This is the clear plate that carries the length standard of a stage micrometer, read through a microscope lit from below. It needs a 10 mm scale in 0.1 mm for objectives of 1x to 10x and a 1 mm scale in 0.01 mm for 10x to 40x, plus something that leads the bare eye to the fine one. The eyepiece shows a 20 mm circle and has a reticle with 0.1 mm divisions. Measured from the plate's middle, the stage travels 20 mm each way lengthwise. Its holder takes plates 75 to 76 by 25 to 26 mm and 1.0 to 1.2 mm thick, bears on their upright edges, and pushes one corner diagonally with up to 3 N. Users must feel which face is marked. Expect 10 to 40 °C, wiping with water and ethanol, and 20,000 plates a year.

Ethanol and wiping rule out acrylic, so the plate is soda-lime float glass in stock 1.1 mm, cut and ground to 75.5 x 25.5 mm, the middle of the holder's range.

The marks are a chromium film 0.0001 mm thick, patterned through one mask, because ruling 202 lines one by one doesn't suit 20,000 plates. Fine lines are 0.002 mm wide and look 0.08 mm wide at 40x, less than a reticle division. Coarse lines are 0.005 mm.

The scales sit 12.5 mm either side of the middle on the long centre line. All marks lie within 17.5 mm of the middle, inside the stage travel, and the 1x view of the coarse scale shows nothing else. A 6 mm ring with a 0.15 mm line surrounds the fine scale and can be seen by eye.

Only the marked face has a 0.5 mm bevel; the underside has a 0.1 mm seam. That difference is the sign to feel for, and it leaves a 0.5 mm upright land for the holder. Corners are rounded to 0.8 mm.

CAD program (CadQuery, mm):

```python
"""Slide."""

import cadquery as cq

LENGTH = 75.5
WIDTH = 25.5
THICKNESS = 1.1  # stock float glass
CORNER_R = 0.8
BEVEL = 0.5  # round the top face
SEAM = 0.1  # breaks the underside's edge
SCALE_X = 12.5  # each side of the middle
DIVISIONS = 100  # so the scales are 1 and 10 long
FINE_PITCH = 0.01
COARSE_PITCH = 0.1
FINE_WIDTH = 0.002  # of a line
COARSE_WIDTH = 0.005  # of a line
UNIT_LINE, FIFTH_LINE, TENTH_LINE = 7, 15, 23  # lengths, in divisions of their scale
RING_D = 6
RING_WIDTH = 0.15
FILM = 0.0001  # low-reflection chromium, optical density 2.8


def scale_lines(x, pitch, width):
    """One scale about its middle, with longer lines at each fifth and tenth division."""
    steps = range(-DIVISIONS // 2, DIVISIONS // 2 + 1)
    units = [i for i in steps if i % 5 != 0]
    fifths = [i for i in steps if i % 5 == 0 and i % 10 != 0]
    tenths = [i for i in steps if i % 10 == 0]

    lines = cq.Workplane("XY", origin=(x, 0, THICKNESS))
    for places, length in ((units, UNIT_LINE), (fifths, FIFTH_LINE), (tenths, TENTH_LINE)):
        lines = lines.pushPoints([(i * pitch, 0) for i in places]).box(
            width, length * pitch, FILM, centered=(True, True, False)
        )
    return lines


slide = (
    cq.Workplane("XY")
    .box(LENGTH, WIDTH, THICKNESS, centered=(True, True, False))
    .edges("|Z")
    .fillet(CORNER_R)
)
# Only the scales' face is bevelled, so eye and fingertip can tell which side is up
slide = slide.faces(">Z").edges().chamfer(BEVEL)
slide = slide.faces("<Z").edges().chamfer(SEAM)

# Scales and ring: what the etch leaves of the chromium film
ring = (
    cq.Workplane("XY", origin=(-SCALE_X, 0, THICKNESS))
    .circle((RING_D + RING_WIDTH) / 2)
    .circle((RING_D - RING_WIDTH) / 2)
    .extrude(FILM)
)

result = (
    slide.union(ring)
    .union(scale_lines(-SCALE_X, FINE_PITCH, FINE_WIDTH))
    .union(scale_lines(SCALE_X, COARSE_PITCH, COARSE_WIDTH))
)
```
